- Job: the fixed front axle of a 110 kg instrument trolley; it carries both front wheels.
- Datum: the trolley's middle plane, distances to each side.
- It runs through a box beam that is 24 mm deep inside, and is held in a 3 mm plate at each end, outer faces at 158.5 mm, holes cut to suit.
- Each wheel turns on two 6003 bearings (17 x 35 x 10, inner ring about 22.8 mm outside). Their inner rings, with a spacer between, fill 180 to 220 mm.
- An M10 x 25 screw through a 7.5 mm collar must clamp these rings from outside.
- Load: 400 N a wheel at 200 mm, three times that over a sill.
- Indoors, occasional damp floors. 600 a year.

One bar through the whole beam keeps both wheels in line, so I turn it from S355, 439 mm long. The middle is 22 mm thick. That leaves a 2.5 mm shoulder for the inner bearing ring, stays clear of the outer ring and passes through the beam.

The 17 mm seats start at 180 mm. Over a sill the shoulder sees 1,200 × 20 = 24,000 N mm on a section modulus of 482 mm³, 50 MPa. At the plate it is 1,200 × 41.5 / 1,045 = 48 MPa. Bearing size sets the diameters, not strength.

Each end stops at 219.5 mm, half a millimetre behind the outer bearing's face, so the collar presses on its inner ring and never on the axle. The M10 threads are 20 mm deep; the screw reaches 17 mm in. A small chamfer leads the bearings on.

CAD program (FreeCAD, mm):

```python
"""Axle."""

import FreeCAD as App
import Part
from FreeCAD import Vector

WHEEL_W = 40
WHEEL_X = 200
AXLE_D = 22
WHEEL_BEARING = (17, 35, 10)  # 6003
AXLE_THREAD = (10, 20)
SIDES = (1, -1)
PITCH = {3: 0.5, 4: 0.7, 5: 0.8, 6: 1, 8: 1.25, 10: 1.5, 12: 1.75}


def drill(shape, d, at, way, depth):
    return shape.cut(Part.makeCylinder(d / 2, depth, at, way))


def tap(shape, d, at, way, depth, spare=3):
    """Blind threads, drilled some pitches deeper."""
    pitch = PITCH[d]
    shape = drill(shape, d, at, way, depth)
    return drill(shape, d - pitch, at, way, depth + spare * pitch)


shoulder, end, r = WHEEL_X - WHEEL_W / 2, WHEEL_X + WHEEL_W / 2 - 0.5, WHEEL_BEARING[0] / 2
p = Part.makeCylinder(AXLE_D / 2, 2 * shoulder, Vector(0, 0, -shoulder))
for s in SIDES:
    way = Vector(0, 0, s)
    journal = Part.makeCylinder(r, end - 1 - shoulder, way * shoulder, way)
    tip = Part.makeCone(r, r - 0.5, 1, way * (end - 1), way)
    p = p.multiFuse([journal, tip]).removeSplitter()
for s in SIDES:
    p = tap(p, AXLE_THREAD[0], Vector(0, 0, s * end), Vector(0, 0, -s), AXLE_THREAD[1])

result = p
Part.show(result)
```
